120 end blocks a year for a gantry beam, one at each end. Each holds two polyurethane buffers, 20 mm across and 20 mm long, with M6 studs 10 mm long. They meet the carriage plate's edge in the last 9 mm of an overrun; a hydraulic absorber elsewhere does most of the work. I estimate 2 kN per buffer.

Measure from the beam's front face and its horizontal centre line. The face is an 8 mm steel wall that can be tapped. Rail seats leave ±39 mm free and stand 14 mm high. Above them, rails leave ±50 mm free up to height 32. The block overlaps the ends of both by 2 mm. The carriage plate's edge passes between 38 and 58 mm from the face. Along the beam the block may take 35 mm.

Chips and coolant mist.

The block must put the buffers in front of the plate's edge and pass between seats and rails. It is milled from C45, 30 mm long along the beam and 56 mm deep.

Its foot is 68 mm high, which leaves 5 mm to each rail seat. From 17 mm above the beam it widens to 84 mm. That step clears the seats by 3 mm and the rails by 8 mm, and gives the buffers a full backing.

The buffers' M6 threads lie 45 mm from the beam and 25 mm above and below the centre line. They are 12 mm deep for the 10 mm studs.

Two M8 screws go through the block, 20 mm apart. Counterbores 26 mm deep leave 30 mm clamped. The 4 kN acts at 45 mm, and the block tips about an edge 15 mm from the screws, so each pulls 4 × 45 / 15 / 2 = 6 kN. M8 holds that with reserve.

The finish is blackened.

The model, in FreeCAD:

```python
"""X stop."""

import FreeCAD as App
import Part
from FreeCAD import Vector

UP = Vector(0, 0, 1)
LEFT = Vector(-1, 0, 0)


def grid(xs, ys):
    return [(x, y) for x in xs for y in ys]


def both(size, about=0):
    return (about - size, about + size)


CORE = {4: 3.3, 5: 4.2, 6: 5, 8: 6.8, 12: 10.2, 16: 14}
CLEAR = {4: 4.5, 5: 5.5, 6: 6.6, 8: 9, 12: 13.5, 16: 17.5}
COUNTERBORE = {4: 8, 5: 10, 6: 11, 8: 15}
RUN_OUT = 3
STOP_W, STOP_H, STOP_D, STOP_R = 30, 84, 56, 4
STOP_FOOT_H, STOP_FOOT_D = 68, 17  # between the rail seats
STOP_SCREWS, STOP_GRIP = grid([0], both(10)), 30
STOP_BUFFERS = grid(both(25), [45])
BUFFER_TAP = 12


def spots(points, height, way=UP):
    """Mouths of holes, or seats of screws, on a level face that looks the given way."""
    return [(Vector(x, y, height), way) for x, y in points]


def drilled(shape, mouths, d, depth):
    return shape.cut([Part.makeCylinder(d / 2, depth, origin, -way) for origin, way in mouths])


def tapped(shape, mouths, d, depth):
    """Blind threads, with the tap drill's run-out."""
    shape = drilled(shape, mouths, d, depth)
    return drilled(shape, mouths, CORE[d], depth + RUN_OUT)


def rounded(width, height, depth, radius, z=0):
    box = Part.makeBox(width, height, depth, Vector(-width / 2, -height / 2, z))
    corners = [e for e in box.Edges if e.BoundBox.ZLength > depth / 2]
    return box.makeFillet(radius, corners)


STOP_BUFFER_HOLES = [(Vector(-STOP_W / 2, y, z), LEFT) for y, z in STOP_BUFFERS]

foot = rounded(STOP_W, STOP_FOOT_H, STOP_FOOT_D, STOP_R)
head = rounded(STOP_W, STOP_H, STOP_D - STOP_FOOT_D, STOP_R, STOP_FOOT_D)
part = foot.fuse(head).removeSplitter()
part = drilled(part, spots(STOP_SCREWS, STOP_D), CLEAR[8], STOP_D)
part = drilled(part, spots(STOP_SCREWS, STOP_D), COUNTERBORE[8], STOP_D - STOP_GRIP)
part = tapped(part, STOP_BUFFER_HOLES, 6, BUFFER_TAP)

result = part
Part.show(result)
```
